When our carrier is craned empty, four eyes on its front deck share 59 kN, 15 kN each. The deck is thin sheet, so each eye needs two upright stiffeners below it, taking the pull down to a bolted sill.

Datum: the vehicle's middle, and the sill's top face.
- Sill: x 470 to 550, height 0.
- Side sheet, 5 mm, inner face: upright at x 495 up to 257 mm, outward at 45° to x 695 at 457 mm, then upright again.
- Deck underside: 615 mm.
- Eye: 20 mm thick, centred at x 660, 120 mm long fore and aft.

Hoses run inside x 440. Slings pull straight up, from a spreader. 96 a year, welded in and painted with the body.

The pull acts 178 mm outboard of the stiffener's foot, so each one bends as well as stretches. It follows the side sheet all the way and is welded to it, and the sheet then works as its outer flange.

Two stand under each eye, 100 mm apart, beneath its ends. Each takes 7.4 kN. The deck holds the top with 7.4 x 178 / 615 = 2.1 kN, which bends the narrow part, 255 mm up, by 0.54 kN m. In 8 mm plate, 35 mm of rib and 100 mm of sheet would have about 3.35 cm³ there, so the stress would be near 160 MPa at the inner edge. Bending squeezes that edge, so the direct pull eases it, to about 155. That would be sound for S355, but only while all four eyes share the load.

A spreader doesn't ensure that: the deck is stiff, and with slings of slightly unequal length two diagonal eyes carry nearly everything. Each rib then takes 14.8 kN, and 8 mm would see about 310 MPa, with S355 yielding at 355, so a jerk of the crane that adds 15% would use up all that is left. So the rib is 15 mm thick: that gives 5.8 cm³ and, with 14 MPa off for the direct pull, about 175 MPa on two eyes, half the yield.

The inner edge stays at x 460, clear of the hoses, then leans outward with an R100 bend. At the deck the rib spans x 600 to 695, with the eye above it. It is a flat laser-cut blank.

The model, in CadQuery:

```python
"""Lift rib. x is from the vehicle's middle, z from the ground: the sill's top face, height 0 in the brief, is at SHELL_Z = 1300."""

import math
import cadquery as cq

SKIN, SKIN_R = 5, 8  # sheet and inside bend radius
FRONT_TOP = 1265
CAP_T = 15
SILL_T = 20
DECK_TOP = 1920
WALL_X = 500
WING_X = 700
WAIST_Z = 1555
SHELL_Z = FRONT_TOP + CAP_T + SILL_T
LIFT_RIB_T = 15  # two diagonal eyes may carry the whole lift
LIFT_RIB_EDGE = ((600, DECK_TOP - SKIN), (460, 1620))


def tan(angle):
    return math.tan(math.radians(angle))


def outline(*corners, thickness):
    """A polygon plate, centred on XZ; a third number rounds that corner."""
    plate = cq.Workplane("XZ").polyline([c[:2] for c in corners]).close().extrude(thickness / 2, both=True)
    for x, z, radius in [c for c in corners if len(c) > 2]:
        plate = plate.edges(cq.selectors.NearestToPointSelector((x, 0, z))).fillet(radius)
    return plate


def deck_lining():
    """Up the inside of a deck side."""
    inset = SKIN * tan(45 / 2)
    return [(WALL_X - SKIN, SHELL_Z), (WALL_X - SKIN, WAIST_Z + inset, SKIN_R + SKIN), (WING_X - SKIN, WAIST_Z + WING_X - WALL_X + inset, SKIN_R), (WING_X - SKIN, DECK_TOP - SKIN)]


top, knee = LIFT_RIB_EDGE
rib = outline(*deck_lining(), top, (*knee, 100), (knee[0], SHELL_Z), thickness=LIFT_RIB_T)

result = rib
```
